In a prosthetic foot, a soft heel wedge is pushed up against a curved carbon leaf at every heel strike. This part fills the space between them and gives the wedge a flat bearing. Positions count from the floor under the ankle's centre. The leaf's back is a cylinder of 42.5 mm radius, whose axis runs across the foot 18.5 mm forward and 84.5 mm up; the leaf is 40 mm wide there. The wedge's top is flat and 24 mm wide, and rises from 48 mm high at 16 mm back to 52 mm high at 35 mm back. Bolted parts begin 93 mm up. A heel strike brings 1,472 N, shared with leaves that could carry it alone. The foot gets wet, and the fitter may change the wedge. Plan for 1,000 a year.

The seat has one curved face and one flat face, and must give a little without marking the carbon. That suits a compression-moulded block of EPDM, which also stands water.

From 56 mm up, its front follows the leaf's 42.5 mm radius, so the glue film is even. Its underside slopes at 12° to match the wedge, starts 3 mm ahead of it and ends level with its back edge. If the whole 1,472 N came this way, the pressure would be 1,472 / (24 × 19.4) = 3.2 MPa.

The block is as wide as the wedge, 24 mm, and stays inside the leaf's edges. It reaches up to 72 mm, which gives the glue a long face on the leaf. There it ends in a 1 mm land, because a feather edge would tear and peel.

The model, in CadQuery:

```python
"""Wedge seat."""

import math
import cadquery as cq

ANKLE_HEIGHT = 122  # floor to the ankle's centre
LEAF_TOP = ANKLE_HEIGHT + 11.5
LEAF_FRONT = 11.5
LEAF_GAP = 0.5
FORE_T = 7
COUPLING_T = 5
LEAF_DROP = 49
HEEL_BEND_R = 30
WEDGE_W, WEDGE_SPAN, WEDGE_TOP, WEDGE_SLOPE, SEAT_TOP, SEAT_LAND = 24, (16, 35), 48, 12, 72, 1
LEAF_STEP = (FORE_T + COUPLING_T) / 2 + LEAF_GAP


def wedge_seat_at(y):
    """(y, z) on the underside of the wedge's seat."""
    return y, WEDGE_TOP + (y - WEDGE_SPAN[0]) * math.tan(math.radians(WEDGE_SLOPE))


# the coupling leaf's heel bend: its centre (y, z) and outer radius
centre = (LEAF_FRONT - HEEL_BEND_R, LEAF_TOP - LEAF_DROP)
radius = HEEL_BEND_R + FORE_T / 2 + LEAF_STEP + COUPLING_T / 2
front, back = wedge_seat_at(WEDGE_SPAN[0] - 3), wedge_seat_at(WEDGE_SPAN[1])
land_back = centre[0] + math.sqrt(radius**2 - (centre[1] - SEAT_TOP)**2) + SEAT_LAND

bend = cq.Workplane("YZ").moveTo(*centre).circle(radius).extrude(WEDGE_W, both=True)
result = (
    cq.Workplane("YZ")
    .polyline([front, back, (back[0] - 2, back[1] + 10), (land_back, SEAT_TOP), (front[0], SEAT_TOP)])
    .close()
    .extrude(WEDGE_W / 2, both=True)
    .cut(bend)
)
```
